The base plate of a ball machine's turning body.

Datum: pivot axis and underside; x right, y back.

- Pivot hub: 18 pilot, three M4 on a 38 circle.
- Four castor balls at (±122, ±142) roll underneath through ±20.5°.
- Uprights: 2 x 10 tabs at (±57, 233), (-57, -195), (57, -106); M5 at (-71, -105), (-71, 60), (±71, 205), (71, -80), (71, -50).
- Pan motor: shaft down at (28.5, 49.4); M4 at (27.3, 87.4), (0.1, 74.7), (47.6, 43.9), (20.4, 31.2).
- Elevation motor bracket: M5 at (-106, 48), (-106, 102).
- Battery tray: M4 at (0, 168) and (0, 212).
- Wheel axle: 12, at y 244, 37.5 up; wheel bosses start at x ±140.5.
- Shell: inner sides 168 from centre, 174 at the rear screws, leaning in 4.5°; M4 at y -111 and 122, 17.5 up.
- Pull handle: M5 at (±30, 281), 19.5 up.
- Battery strap: 20 x 1.2, down through the plate at (±41.6, 190).
- Pan stop: M6 screw at (0, -174).
- Home sensors: M3 at (132.5, 0) and (153.5, 0) for the one below, (-52, -75) and (-31, -75) for the one above.
- Sensor leads: grommet for a 20 hole at (148, 35); clips on M4 at (-40.5, -20) and (-40.5, 90).
- Load: 270 N in all.
- 3,000 a year.

Nearly every neighbour meets this plate at a hole or an upturned edge, so it is one laser-cut and bent sheet: 2 mm DC01 steel, powder-coated.

The side flanges are bent to 94.5°, parallel to the leaning shell, and take its screws. Behind y 150 the plate narrows to make way for the wheels. There two cheeks rise with their outer faces at 138, which leaves 2.5 for a washer before each wheel boss. They carry the axle in 12.3 holes. With half the machine's weight on each, the bearing pressure is 135 / (2 x 12) = 5.6 MPa.

Front and rear edges are turned up as well, so the plate is stiffened all round. Slots 2.4 wide take the uprights' tabs and locate them before any screw goes in. The 24 mm round openings keep clear of the castors' tracks, where a ball would drop into them. Four of them, at (±116, 200) and (±116, 240), end 6 from the start of the cheeks' bends, as 2 mm sheet bent to a radius of 2 wants about 2 x 2 + 2 = 6. In line with those further forward, at x ±120, they would end only 2 from it, and bending would pull them out of round.

The model, in CadQuery:

```python
"""Floor."""

import math
import cadquery as cq

WALL = 3
SHELL_Z, SHELL_HALF, SHELL_REAR = 57, 171, 284  # lower edge: height, half width, rear wall
SIDE_DRAFT = 4.5
REAR_DRAFT = 1
AXLE_Y, AXLE_Z = 244, 94
SIDE_SCREW_Z, SIDE_SCREW_Y = 74, (-111, 122)
BAR_SCREWS = [(x, z) for x in (-30, 30) for z in (76, 345)]
SHEET = 2
BEND_R = 2
BEND = SHEET + BEND_R  # outside radius of the frame's bends
CLEAR = {3: 3.4, 4: 4.5, 5: 5.5, 6: 6.6, 8: 8.5, 10: 10.5}  # clearance holes
PRESS_NUT = {3: (4.2, 6.3, 1.5), 4: (5.4, 7.9, 2), 5: (6.4, 8.7, 2)}  # hole, body, height
SHELL_STANDOFF_D = 7.1  # self-clinching, M4
TAB_W, TAB_PLAY, RELIEF = 10, 0.4, 3  # tabs that locate the uprights in the floor
GROMMET_HOLE = 20.2
P_CLIP = {3: (10, 1.2, 4.4, 9.5), 13: (12, 1.4, 5.3, 14.5)}  # by cable: width, band, hole, from cable to screw
FOOT_X = 122
FOOT_Y = 142
FOOT_H = 25
ROLLER_CUP = 36
ROLLER_H = 29.5
CHASSIS_LIP = 15
VENT_D = 24
FLOOR_Z = FOOT_H + SHEET + ROLLER_H
PAN_STOP = 20.5
PAN_MOTOR_R = 57
PAN_CRANK_ANGLE = 60
PAN_CAN_ANGLE = 115
CRANK_AT = 5
CRANK_T = 12
LINK_SHOULDER = 10
HUB_PILOT = 18
HUB_PCD = 38
FLOOR_FRONT, FLOOR_CORNER, FLOOR_LIP = -222, 48, 22
SIDE_FLANGE, CHEEK = (-170, 146), (160, 272)  # along y
CHEEK_X, CHEEK_H, BACK_FLANGE_W, BACK_FLANGE_H = 138, 102, 256, 30
UPRIGHT_X = 56
UPRIGHT_SCREW_X = 71
UPRIGHT_FEET = {-1: (-105, 60, 205), 1: (-80, -50, 205)}  # screws along y, by side
UPRIGHT_FRONT = ((-4, 356), (-200, 76))
GEAR_BOSS = 13
GEAR_HOLES = [(x, y) for x in (-35, 13) for y in (-15, 15)]
NIP_Y = -75
HEAD_X = 39
HEAD_T = 5
POST_L = 22
BRACKET_SCREW_Y = (48, 102)
AXLE_D = 12
BATTERY_Y = 190
TRAY_STUD_Y = 22
STRAP_W = 20
STRAP_T = 1.2
STRAP_X = 41
FLOOR_LEAD_X = -50
FLOOR_CLIP_Y = (-20, 90)
SENSOR_HOLES = 21


def polar(radius, degrees):
    return (radius * math.cos(math.radians(degrees)), radius * math.sin(math.radians(degrees)))


def leaning(origin, along, draft):
    """The plane of a wall that leans in by draft: x runs along it, y up it and z points out."""
    up = cq.Vector(0, 0, 1)
    out = cq.Vector(*along).cross(up)
    lean = math.radians(draft)
    return cq.Plane(origin, along, out * math.cos(lean) + up * math.sin(lean))


# heights from the underside of the floor
SIDE_WALL = leaning((SHELL_HALF, 0, SHELL_Z - FLOOR_Z), (0, 1, 0), SIDE_DRAFT)
REAR_WALL = leaning((0, SHELL_REAR, SHELL_Z - FLOOR_Z), (-1, 0, 0), REAR_DRAFT)


def flange(a, b, angle, length, corners=(3, 3)):
    """A bend along the edge a-b of the floor and its flat leg, whose far corners are rounded."""
    width = math.dist(a, b)
    middle = ((a[0] + b[0]) / 2, (a[1] + b[1]) / 2, 0)
    edge = cq.Workplane(cq.Plane(middle, (b[0] - a[0], b[1] - a[1], 0), (0, 0, 1)))
    bend = (
        edge.transformed(rotate=(90, 0, 0))
        .moveTo(0, SHEET / 2)
        .rect(width, SHEET)
        .revolve(angle, (0, BEND), (1, BEND))
    )
    turn = math.radians(angle)
    left, right = corners
    leg = (
        edge.transformed(rotate=(angle, 0, 0), offset=(0, BEND * math.sin(turn), BEND * (1 - math.cos(turn))))
        .moveTo(-width / 2, 0)
        .lineTo(width / 2, 0)
        .lineTo(width / 2, length - right)
        .tangentArcPoint((width / 2 - right, length), relative=False)
        .lineTo(left - width / 2, length)
        .tangentArcPoint((-width / 2, length - left), relative=False)
        .close()
        .extrude(SHEET)
    )
    return bend.union(leg)


def bend_line(wall, inset, z):
    """How far from the middle a bend starts whose axis lies at height z and whose flange lies against the inside of that wall."""
    out = math.hypot(wall.zDir.x, wall.zDir.y)
    return math.hypot(wall.origin.x, wall.origin.y) - (inset + BEND + (z - wall.origin.z) * wall.zDir.z) / out


def holes(plane, places, diameter, offset=0):
    """Cutters for holes in a flange whose outside lies at that offset from the plane."""
    return (
        cq.Workplane(plane)
        .workplane(offset=offset)
        .pushPoints(places)
        .circle(diameter / 2)
        .extrude(SHEET + 1, both=True)
    )


def ring(radius, count, start=0):
    return [polar(radius, start + 360 * k / count) for k in range(count)]


HEAD_OUT = HEAD_X + HEAD_T
LINK_X = -HEAD_OUT - POST_L
PAN_MOTOR = cq.Plane((*polar(PAN_MOTOR_R, PAN_CRANK_ANGLE), 0), (*polar(-1, PAN_CAN_ANGLE), 0), (0, 0, -1))
BRACKET_X = LINK_X - LINK_SHOULDER - CRANK_T - CRANK_AT
BRACKET_SCREWS = [(BRACKET_X - 13, y) for y in BRACKET_SCREW_Y]
UPRIGHT_SCREWS = [(side * UPRIGHT_SCREW_X, y) for side in (-1, 1) for y in UPRIGHT_FEET[side]]
UPRIGHT_FOOT = {side: (screws[0] - 18, screws[-1] + 20) for side, screws in UPRIGHT_FEET.items()}
UPRIGHT_TABS = {side: (UPRIGHT_FRONT[1][0] + TAB_W / 2 if side < 0 else front - RELIEF - TAB_W / 2, back + RELIEF + TAB_W / 2) for side, (front, back) in UPRIGHT_FOOT.items()}
HUB_SCREWS = ring(HUB_PCD / 2, 3, 90)
STOP_R = (FOOT_Y + ROLLER_CUP / 2 + BEND - SHEET / 2) / math.cos(math.radians(PAN_STOP))
TRAY_STUDS = [(0, BATTERY_Y - TRAY_STUD_Y), (0, BATTERY_Y + TRAY_STUD_Y)]
PAN_SENSOR = (FOOT_X + ROLLER_CUP / 2 + BEND - SHEET / 2, 0)
TILT_SENSOR = (-HEAD_X - HEAD_T / 2, NIP_Y)
SENSOR_EARS = [(x + ear, y) for x, y in (PAN_SENSOR, TILT_SENSOR) for ear in (-SENSOR_HOLES / 2, SENSOR_HOLES / 2)]
FLOOR_GROMMET = (PAN_SENSOR[0] + 5, 35)
FLOOR_CLIP_SCREWS = [(FLOOR_LEAD_X + P_CLIP[3][3], y) for y in FLOOR_CLIP_Y]

side_x, back_y = (bend_line(wall, WALL, BEND) for wall in (SIDE_WALL, REAR_WALL))
cheek_x, well_y, nose_x = CHEEK_X - BEND, SIDE_FLANGE[1] + 4, side_x - FLOOR_CORNER
right = [(side_x, FLOOR_FRONT), (side_x, well_y), (cheek_x, well_y), (cheek_x, back_y)]
lanes = {0: (-150, -110, -70), 40: (-190, -150), 80: (-190, -150), 120: (-190, -90, -50), 116: (200, 240), 20: (50, 90, 130)}  # clear of the rollers' track and of the cheeks' bends
vents = {(s * x, y) for x, lane in lanes.items() for y in lane for s in (-1, 1)} - {(20, 50), (20, 90)}  # none under the pan's gearbox


def upright_at(corners):
    """Picks the plate's upright edges at those corners, on both sides."""
    return lambda e: any(math.dist((abs(e.Center().x), e.Center().y), corner) < 0.1 for corner in corners)


floor = (
    cq.Workplane("XY")
    .polyline(right + [(-x, y) for x, y in right[::-1]])
    .close()
    .extrude(SHEET)
)
floor = floor.edges("|Z").filter(upright_at(right[:1])).fillet(FLOOR_CORNER)
floor = floor.edges("|Z").filter(upright_at(right[2:3])).fillet(8)
floor = floor.edges("|Z").filter(upright_at(right[1::2])).fillet(3)
floor = (
    floor.pushPoints(sorted(vents))
    .circle(VENT_D / 2)
    .cutBlind(SHEET)
    .pushPoints([(s * (STRAP_X + STRAP_T / 2), BATTERY_Y) for s in (-1, 1)])
    .slot2D(STRAP_W + 4, 4, 90)
    .cutBlind(SHEET)
    .pushPoints([(s * (UPRIGHT_X + SHEET / 2), y) for s in (-1, 1) for y in UPRIGHT_TABS[s]])
    .rect(SHEET + TAB_PLAY, TAB_W + TAB_PLAY)
    .cutBlind(SHEET)
)
for places, diameter in (
    ([(0, 0)], HUB_PILOT + 0.1),
    ([(0, -STOP_R)], CLEAR[6]),
    (HUB_SCREWS + FLOOR_CLIP_SCREWS, PRESS_NUT[4][0]),
    (UPRIGHT_SCREWS + BRACKET_SCREWS, CLEAR[5]),
    (TRAY_STUDS + [PAN_MOTOR.toWorldCoords(p) for p in GEAR_HOLES], CLEAR[4]),
    ([PAN_MOTOR.origin], GEAR_BOSS + 1),
    (SENSOR_EARS, PRESS_NUT[3][0]),
    ([FLOOR_GROMMET], GROMMET_HOLE),
):
    floor = floor.pushPoints(places).circle(diameter / 2).cutBlind(SHEET)

front = flange((nose_x - 4, FLOOR_FRONT), (4 - nose_x, FLOOR_FRONT), 90, CHASSIS_LIP)
back = flange((-BACK_FLANGE_W / 2, back_y), (BACK_FLANGE_W / 2, back_y), 90 + REAR_DRAFT, BACK_FLANGE_H)
back = back.cut(holes(REAR_WALL, [(-x, z - SHELL_Z) for x, z in BAR_SCREWS[::2]], PRESS_NUT[5][0], -WALL))
floor = floor.union(front).union(back)

side = flange((side_x, SIDE_FLANGE[1]), (side_x, SIDE_FLANGE[0]), 90 + SIDE_DRAFT, FLOOR_LIP)
for y, diameter in zip(SIDE_SCREW_Y, (PRESS_NUT[4][0], SHELL_STANDOFF_D)):
    side = side.cut(holes(SIDE_WALL, [(y, SIDE_SCREW_Z - SHELL_Z)], diameter, -WALL))

cheek = flange((cheek_x, CHEEK[1]), (cheek_x, CHEEK[0]), 90, CHEEK_H, (10, 70))  # carries the axle and shuts the wheel opening
cheek = cheek.cut(holes("YZ", [(AXLE_Y, AXLE_Z - FLOOR_Z)], AXLE_D + 0.3, CHEEK_X))

for part in (side, cheek):
    floor = floor.union(part).union(part.mirror("YZ"))

result = floor
```
